When a pool cleaning robot is lifted out, its water leaves through a window in the floor of the dirt tray, and this piece lets the water out while it keeps back grains over 0.2 mm. The window measures 26 × 56 mm inside a flat collar about 2.5 mm wide; two bars, about 2 mm wide, cross it 12 mm either side of its middle, each widening to a 6.5 mm boss round a 2.9 mm screw on the long centreline, and a frame under those screws presses the piece on to collar and bars. It carries some 50 mm of chlorinated water, may reach 5 mm beyond the window on every side, and is needed 100,000 times a year.

The piece has to be a sieve and its own seal on the collar. I use the polyester cloth of a fine filter, with 0.18 mm openings, which holds the 0.2 mm grains, and 0.3 mm thick, so that the frame can clamp it flat. It is cut from the roll on a steel-rule die, since it has only an outline and two holes.

The outline is 32 × 62 mm, 3 mm beyond the window all round, so it covers the collar's full width. The corners have a 6 mm radius. Two 3.2 mm holes, 24 mm apart, clear the screws by 0.3 mm. Clamped on the bars too, the cloth spans at most 22 mm lengthwise, and 50 mm of water presses on the whole window with only 0.7 N, so it needs no stiffening of its own.

CAD program (build123d, mm):

```python
"""Drain mesh. The filter's cloth, which keeps the dirt in while the water drains.
The window's middle lies at x = 125, y = 66, with its length along Y; the cloth lies on the collar at z = 0."""

from build123d import *

DRAIN_X = (112, 138)
DRAIN_Y = (38, 94)
DRAIN_SCREWS = [(sum(DRAIN_X) / 2, y) for y in (54, 78)]  # one in each cross bar
MESH_T = 0.3
SMALL = (2.9, 2.3, 3.2, 6.5)
CUT = Mode.SUBTRACT


def frame(x0, x1, y0, y1, z, r=0):
    wire = Wire.make_polygon([(x0, y0, z), (x1, y0, z), (x1, y1, z), (x0, y1, z)])
    return wire.fillet_2d(r, wire.vertices()) if r else wire


def drain_outline(grow):
    """From x to x and from y to y, that far outside the window."""
    return DRAIN_X[0] - grow, DRAIN_X[1] + grow, DRAIN_Y[0] - grow, DRAIN_Y[1] + grow


DRAIN_LAP = 3
DRAIN_CORNER = 6

with BuildPart() as mesh:
    with BuildSketch():
        add(Face(frame(*drain_outline(DRAIN_LAP), 0, DRAIN_CORNER)))
        with Locations(*DRAIN_SCREWS):
            Circle(SMALL[2] / 2, mode=CUT)
    extrude(amount=MESH_T)

result = mesh.part
```
